Datum, in mm: x back from the server's front face, y from its centre line, z up from its underside.

This arm joins the front assembly to the server's tray at the +y side. The front must push on without tools and come off when a fingertip presses from outside. A lever's pivot at x 10, y 113 pulls forward with 90 N, which the arm carries to the tray; rearward push goes elsewhere. A stop pin sits at x 22.5, y 110.5. Both have 4 mm shanks and pass through the front frame's floor, whose top is z 5.3. The frame's tongue covers the tray floor to x 42. A bezel encloses the front to x 19, inside face y 121.

The tray's wall starts at x 37, inner face y 116.5, with a 12 x 12 window centred on x 69.5, z 16.5. Its floor's top is z 1. A lip with underside z 24 spans x 37 to 60. The circuit board's edge is at y 112. The arm must also earth the front. 100,000 a year.

The arm must be stiff in height, so that the front does not droop, but springy sideways, so that it can click in. A blade of 1.2 mm stainless 304, bent in a progressive die, gives both.

Its foot lies on the frame's floor and doubles it under the pivot and the stop pin. The upright then steps inwards 5.2 mm to pass inside the tray's wall. Behind the tongue it drops to z 1.1 and reaches up to z 23.9, with 0.1 mm of play to floor and lip.

A lance 8.9 mm wide stands out at 10 degrees and catches the window's front edge by about 0.6 mm. At 90 N, with the load 2.1 mm off its middle line, it sees about 98 MPa. Near 170 N it would approach yield.

The lance itself is stiff; the whole arm bends inwards to free it, with about 12 N at the fingertip. A dimple 1.0 mm high earths the front on the wall. One of 0.8 mm only just spans the 0.8 mm gap, with nothing to press it on, so the contact is not sure. The further 0.2 mm bends the arm inwards, which presses the dimple on with about 9 N. The blade then sits about 0.3 mm further in at the lance's tip. That is why the lance rises at 10 degrees: at 9 it catches by only about 0.4 mm.

The part in CadQuery (millimetres):

```python
"""Arm at the +y side. Its foot doubles the frame under the lever's rivet. Its blade slides in between the tray's floor and lip, and snaps into the wall."""

import math
import cadquery as cq

WIDTH = 245
HEIGHT = 29
TRAY_T = 1
WALL_Y = 117.5
WALL_TOP = 25
WALL_IN = WALL_Y - TRAY_T
FRAME_T = 0.8
FRAME_BOTTOM = 4.5
FRAME_REAR = 29.5
ARM_T, ARM_Y, ARM_ROOT, ARM_FOOT, ARM_LOW, ARM_END = 1.2, 120.9, (4, 20), (28.5, 103), 9.5, 77
ARM_Z, ARM_PLAY, ARM_GAP, ARM_DIMPLE = FRAME_BOTTOM + FRAME_T, 0.1, 0.8, 50  # play to the tray's floor and lip; a dimple spans the gap to its wall
BARB_X = 68.5
BARB_Z = 16.5
BARB_L = 10
BARB_W = 9
BARB_RISE = 10
TONGUE_END = 42
LEVER_AT = (10, 113)
STOP_AT = (12.5, -2.5)
LEVER_RIVET = ((12, 1), (6.2, 3.3), (4, FRAME_T + ARM_T), (6, 1))
STOP_PIN = ((6, 2.2), (4, FRAME_T + ARM_T), (6, 0.8))
DIMPLE_D = 3
DIMPLE_H = ARM_GAP + 0.2  # drawn free: the wall pushes the dimple back by 0.2, and the arm's spring presses it on


def rounded(corners):
    """A polygon of (x, y, radius) corners."""
    wire = cq.Wire.makePolygon([cq.Vector(x, y, 0) for x, y, _ in corners], close=True)
    for radius in sorted({c[2] for c in corners} - {0}):
        vertices = [v for v in wire.Vertices()
                    if any(r == radius and math.dist((x, y), v.toTuple()[:2]) < 1e-4 for x, y, r in corners)]
        wire = wire.fillet2D(radius, vertices)
    return cq.Sketch().face(wire)


h, step, root = ARM_T / 2, TONGUE_END + 1, ARM_Z + 2 * ARM_T
out, inner, low, high = ARM_Y - h, WALL_IN - ARM_GAP - h, TRAY_T + ARM_PLAY, WALL_TOP - TRAY_T - ARM_PLAY

# the blade: a sheet with two bends of 45 degrees, trimmed to its outline
bend_1 = FRAME_REAR - 0.5
bend_2 = bend_1 + out - inner
miter = h * math.tan(math.radians(22.5))
blade = cq.Workplane("XY").placeSketch(rounded([
    (ARM_ROOT[0], out - h, 0), (bend_1 - miter, out - h, ARM_T), (bend_2 - miter, inner - h, 2 * ARM_T), (ARM_END, inner - h, 0),
    (ARM_END, inner + h, 0), (bend_2 + miter, inner + h, ARM_T), (bend_1 + miter, out + h, 2 * ARM_T), (ARM_ROOT[0], out + h, 0),
])).extrude(HEIGHT)
outline = cq.Workplane("XZ").placeSketch(rounded([
    (ARM_ROOT[0], root, 0), (ARM_ROOT[1], root, 0), (ARM_ROOT[1], ARM_LOW, 1.5), (step, ARM_LOW, 1), (step, low, 1),
    (ARM_END - 3, low, 2), (ARM_END, low + 1.5, 1), (ARM_END, high - 1, 1), (ARM_END - 3, high, 2), (ARM_ROOT[0], high, 1),
])).extrude(-WIDTH)

# the bend at the root, and the foot
bend = cq.Workplane("YZ", origin=(ARM_ROOT[0], 0, 0)).placeSketch(rounded([
    (ARM_FOOT[1] + 2, ARM_Z, 0), (ARM_Y, ARM_Z, 2 * ARM_T), (ARM_Y, root + 0.2, 0),
    (ARM_Y - ARM_T, root + 0.2, 0), (ARM_Y - ARM_T, ARM_Z + ARM_T, ARM_T), (ARM_FOOT[1] + 2, ARM_Z + ARM_T, 0),
])).extrude(ARM_ROOT[1] - ARM_ROOT[0])
edge = ARM_Y - 3 * ARM_T
foot = cq.Workplane("XY", origin=(0, 0, ARM_Z)).placeSketch(rounded([
    (ARM_ROOT[0], ARM_FOOT[1], 1), (*ARM_FOOT, 2), (ARM_FOOT[0], edge, 2), (ARM_ROOT[0], edge, 0),
])).extrude(ARM_T)
arm = blade.intersect(outline).union(bend).union(foot)

for at, steps in (((0, 0), LEVER_RIVET), (STOP_AT, STOP_PIN)):
    hole = (
        cq.Workplane("XY", origin=(LEVER_AT[0] + at[0], LEVER_AT[1] + at[1], ARM_Z))
        .circle(steps[-2][0] / 2 + 0.05)
        .extrude(ARM_T)
    )
    arm = arm.cut(hole)

# the barb, bent out of its window
barb_at = (BARB_X + BARB_L / 2, inner, BARB_Z)
window = cq.Workplane("XY").box(BARB_L, 2 * ARM_T, BARB_W).translate((-BARB_L / 2, 0, 0)).translate(barb_at)
barb = (
    cq.Workplane("XY")
    .box(BARB_L + 0.15, ARM_T, BARB_W - 0.1)
    .translate((0.15 - (BARB_L + 0.15) / 2, 0, 0))
    .rotate((0, 0, 0), (0, 0, 1), -BARB_RISE)
    .translate(barb_at)
)
arm = arm.cut(window).union(barb)

# earths the front on the wall
dimple, hollow = (
    cq.Workplane(obj=cq.Solid.makeCone(
        DIMPLE_D / 2 + DIMPLE_H, DIMPLE_D / 2, DIMPLE_H,
        pnt=cq.Vector(ARM_DIMPLE, inner + h - depth, BARB_Z), dir=cq.Vector(0, 1, 0),
    ))
    for depth in (0, ARM_T)
)
result = arm.union(dimple).cut(hollow)
```
